Guide link for the top of a toy robot's left leg; it also works the arm. It swings through 31 degrees about a pivot in the housing. Distances are outward from the housing's side face.

- Housing pivot: a pin pressed into your piece, whose collar fills 0 to 0.8 mm.
- Thigh: its pin is pressed into your piece 20.4 mm from the pivot. The thigh's inner face is at 13.9 mm, with a 0.8 mm collar between.
- Arm link: on the pivot axis, inner face at 14.8 mm, again with a 0.8 mm collar. It must turn with your piece, 45 degrees clockwise from the line to the thigh, seen from outside.
- A lever sweeps past between 0.3 and 6.2 mm, as near as 3.9 mm to the pivot axis.

Pin ends are hexagons, 3.65 mm over the corners and 3.45 mm long. A jammed leg loads the thigh's pin with 4.4 N. 100,000 a year.

The arm link must turn with the rocker, so a pin carries torque here, and a round hole that only grips its corners isn't enough. The pivot's two pins and the thigh's pin sit in true hexagon sockets, with crush ribs on the flats. On the pivot axis the hexagons are turned by 45 degrees, so that one of their six positions gives the arm link its angle.

The piece is a 4.4 mm thick link with a long hub. The link lies from 8.7 to 13.1 mm, just inside the thigh. The hub runs from 0.8 to 14 mm, so that both collars seat on it. It is at most 6 mm across where the lever passes, which leaves 0.9 mm. A bore that narrows outward from 2.4 to 2.2 mm joins its sockets and keeps the hub from being solid.

ABS, injection moulded, suits the light load. The link is hollow from the inner side, with 1.2 mm rims. It also has a plain hole 14 mm from the pivot and a tab on each edge at the thigh's pin.

The part in CadQuery (millimetres):

```python
"""Left rocker. Its origin is on the pivot axis, at the link's inner face, 8.7 mm out from the housing's side face; X runs to the thigh's pin, and Z points outward."""

import math
import cadquery as cq

R_LINK = 3.5
T = 4.4  # thickness of a link
GAP = 0.8  # a pin's collar between two links
RIM = 1.2
FLOOR = 1.4
DRAFT = 1
CORNER, EASE, LEAD_IN = 0.8, 0.4, 0.35
HOLE = 3.5
CRUSH = 0.2  # by so much ribs are too tight: twice the scatter of moulding
BITE = 0.15  # and a plug's corners, which yield before they burst a link's eye
HEX_DEPTH = 3.65  # where a pin carries torque
TAB_W = 2
X_SIDE = 13.8
X_SHIN = 22.5
X_ARM_LINK = 28.6
ROCKER_L = 20.4
TAB_REACH = 5.3
FORK_LINK_SET = 45


def turn(profile, at=(0, 0)):
    """Revolves (r, z) points about the Z axis of a place."""
    return (
        cq.Workplane("XZ")
        .polyline(profile)
        .close()
        .revolve(360, (0, 0), (0, 1))
        .translate((*at, 0))
    )


def boss(r, z0, z1):
    end_r = r - abs(z1 - z0) * math.tan(math.radians(DRAFT))
    return turn([(0, z0), (r, z0), (end_r, z1), (0, z1)])


def flats(corners):
    return corners * math.cos(math.radians(30))


def corners(across_flats):
    return across_flats / math.cos(math.radians(30))


def keyed_hole(across_flats, z0, z1, lead_in, angle=0, at=(0, 0)):
    """Takes a hexagon of that size, from z0 on; a rib on each flat grips it."""
    size, start = across_flats + 0.04, z0 + math.copysign(lead_in, z1 - z0)
    ribs = (
        cq.Workplane(origin=(0, 0, start))
        .polarArray((across_flats - CRUSH) / 2 + 0.25, 30, 360, 6)
        .circle(0.25)
        .extrude(z1 - start)
    )
    mouth = (
        cq.Workplane(origin=(0, 0, z0))
        .polygon(6, corners(size + 0.4))
        .workplane(offset=start - z0)
        .polygon(6, corners(size))
        .loft()
    )
    return (
        cq.Workplane(origin=(0, 0, start))
        .polygon(6, corners(size))
        .extrude(z1 - start)
        .cut(ribs)
        .union(mouth)
        .rotate((0, 0, 0), (0, 0, 1), angle)
        .translate((*at, 0))
    )


def make_left_rocker():
    holes = [(0, 0), (ROCKER_L - 6.4, 0), (ROCKER_L, 0)]
    inner, outer = X_SIDE + GAP - X_SHIN, X_ARM_LINK - GAP - X_SHIN
    half_w, end = 3.4, ROCKER_L + 3.3

    # A plate, drafted both ways from its parting line
    half = (
        cq.Workplane(origin=(0, 0, T / 2))
        .moveTo(0, -half_w)
        .lineTo(end - CORNER, -half_w)
        .tangentArcPoint((end, -half_w + CORNER), relative=False)
        .lineTo(end, half_w - CORNER)
        .tangentArcPoint((end - CORNER, half_w), relative=False)
        .lineTo(0, half_w)
        .threePointArc((-half_w, 0), (0, -half_w))
        .close()
        .extrude(T / 2, taper=DRAFT)
    )
    rocker = half.faces(">Z").edges().fillet(EASE).union(half.mirror("XY", (0, 0, T / 2)))

    # hollow from the back between the bosses of its holes
    boss_r, y = R_LINK + 0.1, half_w - RIM
    x = math.sqrt(boss_r**2 - y**2)
    x_pin = holes[1][0]
    pocket = (
        cq.Workplane()
        .moveTo(x, -y)
        .lineTo(x_pin - x, -y)
        .threePointArc((x_pin - boss_r, 0), (x_pin - x, y))
        .lineTo(x, y)
        .threePointArc((boss_r, 0), (x, -y))
        .close()
        .extrude(T - FLOOR, taper=DRAFT)
    )
    rocker = rocker.cut(pocket)

    rocker = rocker.union(boss(3, 1, inner)).union(boss(3, T - 1, outer))

    # Round-nosed tabs on the link's edge, by which a notched rib can hold it
    tab_start = R_LINK - 0.1 - TAB_W / 2
    tab_y = (tab_start + TAB_REACH) / 2
    tabs = (
        cq.Workplane(origin=(0, 0, T / 2 - 1.5))
        .pushPoints([(ROCKER_L, tab_y), (ROCKER_L, -tab_y)])
        .slot2D(TAB_REACH - tab_start, TAB_W, 90)
        .extrude(3)
    )
    rocker = rocker.union(tabs)

    for mouth, s in ((inner, 1), (outer, -1)):
        rocker = rocker.cut(
            keyed_hole(flats(HOLE + BITE), mouth, mouth + s * HEX_DEPTH, 0.75, angle=-FORK_LINK_SET)
        )
    rocker = rocker.cut(boss(1.25, inner + 1, outer - 1))

    r = HOLE / 2
    pin_hole = turn(
        [(0, 0), (r + LEAD_IN, 0), (r, LEAD_IN), (r, T - LEAD_IN), (r + LEAD_IN, T), (0, T)],
        holes[1],
    )
    return rocker.cut(pin_hole).cut(keyed_hole(flats(HOLE + BITE), T, 0, 0.5, at=holes[2]))


result = make_left_rocker()
```
